- Lines the slot through which a laser scanner looks out of a robot's base, and carries the scanner.
- Datum: floor, midway between the wheels; front is -y.
- Deck above: underside at z 255, with 4.5 mm holes at (±45, -89), (±115, -89).
- Base cover: cut away above z 237.5 and forward of y -99.5; the tray must continue its skin.
- Scanner: axis at (0, -145), body 55.5 mm square up to z 238, then a 48 mm turning head. It goes in and out from below.
- Its bracket seats at z 228, with holes at (±43, -127), (±43, -163).
- The beam needs z 240 to 255 clear over at least 180 degrees.
- Pillars begin at y -63. A lithium battery is close by.
- Load: under 0.5 kg.
- 1,000 a year.

The tray has to follow a curved skin, close the slot and hold screws from two sides, which suits a moulding. The battery nearby calls for flame-retardant ABS.

A 2.5 mm floor with its top at z 240 leaves the 15 mm that the beam needs. The back wall stands at y -102, 43 mm behind the scanner's axis. It meets the skin about 173 mm out, so the view reaches 14 degrees behind square on each side: 208 degrees in all. An 11 mm radius joins floor and wall. It starts 33 mm behind the axis, so right at the floor the view narrows to 201 degrees, still more than the 180 needed.

The front edge lies 0.2 mm inside the cover's skin, so small errors do not make it stand proud. A square hole of 57.5 mm passes the scanner with 1 mm on each side.

Behind the wall, a flange lies flat under the deck, with four bosses for thread-forming screws. Four smaller bosses under the floor take the bracket.

The model, in CadQuery:

```python
"""Scanner tray."""

import math
import cadquery as cq

SIDES = (1, -1)
PILOT = {2.9: 2.3, 4.2: 3.4}  # cored holes for thread-forming screws
THIN_WALL = 2.5
BOSS_D = 8.4
SMALL_BOSS_D = 6.4


def mirrored(*points):
    """Each point and its twin on the other side."""
    return [(side * p[0], *p[1:]) for p in points for side in SIDES]


def grid(dx, dy, centre=(0, 0)):
    """The four corners of a hole pattern."""
    return [(centre[0] + i * dx / 2, centre[1] + j * dy / 2) for j in SIDES for i in SIDES]


RIM_TOP = 62
DECK_Z = 255
BASE = [(RIM_TOP, 210.5, -204.5, 204.5, 4), (140, 203, -198.5, 198.5, 3.8), (223, 193.8, -191, 191, 3.45), (228, 192, -189, 189, 3.4),
        (238, 185.5, -182.5, 182.5, 3.3), (DECK_Z, 182.5, -179.5, 179.5, 3.3)]
MOUTH_Z, MOUTH_Y, MOUTH_R = 240, -102, 11
TRAY_FLANGE_Y = -80
TRAY_SCREWS = mirrored((45, -89), (115, -89))
SCANNER = (55.5, 51)
SCANNER_Y = -145
CRADLE_Z, CRADLE_SCREWS = 228, grid(86, 36, (0, SCANNER_Y))


def rods(points, z, way, d, length, draft):
    """Pins, bosses or bores from z, up (1) or down (-1); with draft they widen as they go."""
    d_end = d + 2 * length * math.tan(math.radians(draft))
    cone = cq.Solid.makeCone(d / 2, d_end / 2, length, cq.Vector(0, 0, 0), cq.Vector(0, 0, way))
    return cq.Workplane("XY", origin=(0, 0, z)).pushPoints(points).eachpoint(lambda loc: cone.moved(loc))


def cored(points, z, way, d, depth):
    """Moulded blind holes with half a degree of draft; d is their mean size."""
    return rods(points, z + way * depth, -way, d - depth * math.tan(math.radians(0.5)), depth + 0.5, 0.5)


def blend(rows, z):
    """The row at z, on curves that pass through the rows and never overshoot them."""
    rates = [[(v - u) / (b[0] - a[0]) for u, v in zip(a, b)] for a, b in zip(rows, rows[1:])]
    slopes = [rates[0], *([2 * p * q / (p + q) if p * q > 0 else 0 for p, q in zip(a, b)] for a, b in zip(rates, rates[1:])), rates[-1]]
    if not rows[0][0] < z < rows[-1][0]:
        k = 0 if z <= rows[0][0] else -1
        return [v + s * (z - rows[k][0]) for v, s in zip(rows[k], slopes[k])]
    k = max(i for i, row in enumerate(rows) if row[0] < z)
    h = rows[k + 1][0] - rows[k][0]
    t = (z - rows[k][0]) / h
    return [(1 + 2 * t) * (1 - t) ** 2 * a + t * (1 - t) ** 2 * h * p + t * t * (3 - 2 * t) * b + t * t * (t - 1) * h * q
            for a, b, p, q in zip(rows[k], rows[k + 1], slopes[k], slopes[k + 1])]


def row_at(rows, z, inset=0.0):
    """The row at z of the surface that lies inset under the skin."""
    row, below, above = (blend(rows, z + dz) for dz in (0, -2, 2))
    depth = [inset * math.hypot(1, (above[i] - below[i]) / 4) for i in (1, 2, 3)]
    return z, row[1] - depth[0], row[2] + depth[1], row[3] - depth[2], row[4]


def levels(rows, low, high, count):
    """Heights at even steps along the skin."""
    fine = [blend(rows, low + (high - low) * k / 400) for k in range(401)]
    run = [0.0]
    for a, b in zip(fine, fine[1:]):
        run.append(run[-1] + math.hypot(b[0] - a[0], max(abs(b[i] - a[i]) for i in (1, 2, 3))))
    return [fine[min(range(401), key=lambda i: abs(run[i] - run[-1] * k / (count - 1)))][0] for k in range(count)]


def oval(angle, n):
    """A point on the unit outline of fullness n."""
    c, s = math.cos(angle), math.sin(angle)
    r = (abs(c) ** n + abs(s) ** n) ** (-1 / n)
    return r * c, r * s


def outline(row):
    """The closed outline of a row."""
    z, a, y0, y1, n = row
    points = [cq.Vector(a * u, (y0 + y1) / 2 + (y1 - y0) / 2 * v, z) for u, v in (oval(math.pi * (0.56 + k / 16), n) for k in range(32))]
    return cq.Wire.assembleEdges([cq.Edge.makeSpline(points, periodic=True, parameters=list(range(33)))])


def skin(rows, inset, low, high, count):
    """The smooth solid that lies inset under the surface through the rows."""
    return cq.Workplane(obj=cq.Solid.makeLoft([outline(row_at(rows, z, inset)) for z in levels(rows, low, high, count)]))


def mouth(grow=0.0):
    """The scanner's slot, open to the top and the front."""
    y, low, high = MOUTH_Y + grow, MOUTH_Z - grow, DECK_Z + 20 - grow
    return (
        cq.Workplane("YZ", origin=(-260, 0, 0))
        .polyline([(-260, low), (y, low), (y + 2, high), (-260, high)])
        .close()
        .extrude(520)
        .edges("|X")
        .edges(cq.selectors.NearestToPointSelector((0, y, low)))
        .fillet(MOUTH_R + grow)
    )


half = SCANNER[0] / 2 + 1
flange = cq.Workplane("XY", origin=(0, MOUTH_Y + 1.5, DECK_Z - THIN_WALL)).box(
    248, TRAY_FLANGE_Y - MOUTH_Y - 1.5, THIN_WALL, centered=(True, False, False)
)
window = (
    cq.Workplane("XY", origin=(0, SCANNER_Y, CRADLE_Z))
    .rect(2 * half, 2 * half)
    .extrude(14)
    .edges("|Z")
    .fillet(5)
)

tray = (
    mouth(THIN_WALL)
    .intersect(skin(BASE, 0.2, MOUTH_Z - 5, DECK_Z, 6), clean=False)
    .union(flange, clean=False)
    .cut(mouth(), clean=False)
    .cut(window, clean=False)
    .union(rods(TRAY_SCREWS, DECK_Z - 14, 1, BOSS_D - 0.4, 12, 1), clean=False)
    .union(rods(CRADLE_SCREWS, CRADLE_Z, 1, SMALL_BOSS_D, 10, 1), clean=False)
    .cut(cored(TRAY_SCREWS, DECK_Z, -1, PILOT[4.2], 11.5), clean=False)
    .cut(cored(CRADLE_SCREWS, CRADLE_Z, 1, PILOT[2.9], 9), clean=False)
)

result = tray
```
